Customers screw their own grippers to the ring-shaped tool of a lifting arm. The face they meet follows ISO 9409-1-125-6-M10: six M10 threads and a 10 mm dowel hole on a 125 mm circle. The 80 mm pilot is the bore of the ring's hub, which is 90 mm outside. Design the plate that fills the ring between this hub and a rim of 225 mm bore, to both of which it is welded. Gripper and load weigh 90 kg together, centred up to 150 mm outside the face. Grippers are changed from time to time, and only the front is in reach. 40 a year.

Load and gripper pull with 883 N at 150 mm, a moment of 132 N m. Shared by six screws on 125 mm, that is about 0.7 kN on the worst one, so strength is no problem. Threads that survive many changes of gripper are.

That sets the thickness: 10 mm of S355 gives each M10 screw a full diameter of thread, with no nuts behind the plate. The disc is laser-cut to 224.7 mm outside and 90.3 mm inside, so it drops between rim and hub with 0.3 mm of play for welding.

The threads are turned by 30°, so the dowel's hole falls midway between two of them. Threads and dowel hole are finished only after welding, in a jig that centres in the hub. Before that, the weld round the hub is ground flush, as the gripper sits on it, and the hub's bore, which the heat draws in, is finished to 80 H7. The hub's bore is the gripper's pilot, and the pattern has to be true to that bore and not to the plate's own edge.

The part in OpenSCAD (millimetres):

```openscad
// Ring flange.

$fn = 240;

WELD_GAP = 0.3;  // a piece that is welded into a hole
RIM_BORE = 225;
RING_HUB_D = 90;
// flush white blanks close the holes until a tool is fitted
TOOL_CIRCLE = 125;
TOOL_SCREWS = 6;
TOOL_DOWEL = 10;
RING_FLANGE_T = 10;

module ring_face() {
    difference() {
        circle(d = RIM_BORE - WELD_GAP);
        circle(d = RING_HUB_D + WELD_GAP);
    }
}

module tool_holes() {
    for (k = [0 : TOOL_SCREWS - 1])
        rotate(180 / TOOL_SCREWS + k * 360 / TOOL_SCREWS)
            translate([TOOL_CIRCLE / 2, 0])
                circle(d = 10);
}

module tool_dowel_hole() {
    translate([TOOL_CIRCLE / 2, 0])
        circle(d = TOOL_DOWEL);
}

linear_extrude(RING_FLANGE_T)
    difference() {
        ring_face();
        tool_holes();
        tool_dowel_hole();
    }
```
